A 3.85 kg battery pack, 190 x 124 mm, is strapped down in a thin metal tray inside a UAV. Its case must not rub on the tray or sit on screw heads.

What the part lies on, from the tray's centre:
- a flat 192 mm long between two bends, and 110 mm wide;
- four screw heads, 7.6 mm across and 2.2 mm high, at (±75, ±45);
- four 5 mm holes at (±30, ±40);
- three windows, 46 x 62 mm, 58 mm apart along the centre line.

It must give under the straps so that they stay tight, and stay in place when the pack is lifted out. Up to 12 mm of height is free before the pack's handle nears the hatch. Keep it light. One per aircraft, 150 a year.

Foam sheet is soft enough to spring under the straps and can be glued down, so I laser cut the pad from 5 mm foam. That thickness leaves 2.8 mm between the pack and the screw heads before the foam settles.

The outline is 184 x 108 mm with 4 mm corners. It stays 4 mm clear of each bend, since a pad that climbed the radius would lift at its ends. Holes of 9 mm go round the 7.6 mm screw heads, so the foam lies flat.

The windows and small holes repeat those of the tray. Foam over a window would carry nothing. What remains is about 11,060 mm², so the pack's weight presses with 37.8 / 11,060 = 0.0034 N/mm², or 3.4 kPa.

CAD program (FreeCAD, mm):

```python
"""Battery pad."""

import FreeCAD as App
import Part
from FreeCAD import Vector

CORNERS = [(1, 1), (-1, 1), (-1, -1), (1, -1)]


def four(x, y):
    return [(sx * x, sy * y) for sx, sy in CORNERS]


PAYLOAD_POSTS = four(75, 45)
BATTERY = (190, 124, 76)
TRAY_W = 110
PAD_T = 5
BOARD_HOLES = four(30, 40)


def rounded_plate(length, width, radius, x=0):
    plate = Part.makeBox(length, width, PAD_T, Vector(x - length / 2, -width / 2, 0))
    uprights = [e for e in plate.Edges if e.BoundBox.ZLength > PAD_T / 2]
    return plate.makeFillet(radius, uprights)


def tray_openings(screw_hole):
    openings = [Part.makeCylinder(screw_hole / 2, PAD_T, Vector(x, y, 0)) for x, y in PAYLOAD_POSTS]
    openings += [Part.makeCylinder(2.5, PAD_T, Vector(x, y, 0)) for x, y in BOARD_HOLES]
    openings += [rounded_plate(46, 62, 6, x) for x in (-58, 0, 58)]
    return openings


part = rounded_plate(BATTERY[0] - 6, TRAY_W - 2, 4)
part = part.cut(tray_openings(9))

result = part
Part.show(result)
```
